Four power cables, each 24 mm in diameter, run from the alternator's terminal box to the breaker's box. They pass each box's sheet-steel wall through a round-ended slot of 171 × 36 mm. We want one part that closes either slot round the cables against dust and dripping water. Each generator set needs two, so 1,600 a year.

Take the slot's centre as datum. The cables pass square through the wall in a row along the slot, at 45 mm pitch and centred on it. A clamp inside the box holds them there and takes all pull.

The part goes on the wall's outer face. Two nuts 11 mm across sit there on the row's line, 108 mm to either side of the centre. At one of the boxes a plinth runs parallel to the row, 30.5 mm from it. The air is warm and dusty, and no oil or fuel lines pass here.

With the cables in place, about 41 cm² of each slot stays open: 5,878 mm² less 4 × 452 mm². The clamp already holds the cables, so the seal only has to close that gap, and a flat sheet of rubber will do.

I choose 4 mm EPDM, which lasts in warm air; the oil that would swell it is absent here. A steel-rule die cuts the outline and all four holes in one stroke, and for 1,600 a year such a die is cheap enough.

The sheet is 195 × 60 mm. It overlaps the slot by 12 mm all round, which gives the glue a continuous band on the wall. Its ends stay 5 mm clear of the nuts, and its long edge just clears the plinth by 0.5 mm.

The holes are 22 mm, 2 mm less than the cables, with 19 mm of rubber out to the nearest edge. Holes of the cables' own size only touch them, which is not enough: cable and hole can each be half a millimetre off, and a thin cable in a wide hole leaves 1 mm open to dust and drips. With 2 mm taken off, even that cable is still 1 mm thicker than its hole, so the rubber grips every one. That should stop dust and drips (to be tested) but would not hold back standing water.

The part in FreeCAD (millimetres):

```python
"""Cable seal."""

import FreeCAD as App
import Part
from FreeCAD import Vector

POLE_PITCH = 45
OUTPUT_CABLE_D = 24
CABLE_GRIP = 2  # the holes are this much smaller than the cables
POLES = 4  # L1, L2, L3, N
CABLE_SEAL_T = 4


def spaced(count, pitch, centre=0):
    return [centre + (k - (count - 1) / 2) * pitch for k in range(count)]


def rounded_plate(width, height, thickness, radius):
    """A plate centred on the origin, with its upright edges rounded."""
    plate = Part.makeBox(width, height, thickness, Vector(-width / 2, -height / 2, 0))
    upright = [e for e in plate.Edges if e.BoundBox.ZLength > thickness / 2]
    return plate.makeFillet(radius, upright)


def output_cable_holes():
    return [
        Part.makeCylinder((OUTPUT_CABLE_D - CABLE_GRIP) / 2, CABLE_SEAL_T + 2, Vector(x, 0, -1))
        for x in spaced(POLES, POLE_PITCH)
    ]


seal = rounded_plate(3 * POLE_PITCH + 60, 60, CABLE_SEAL_T, 10)
seal = seal.cut(output_cable_holes())

result = seal
Part.show(result)
```
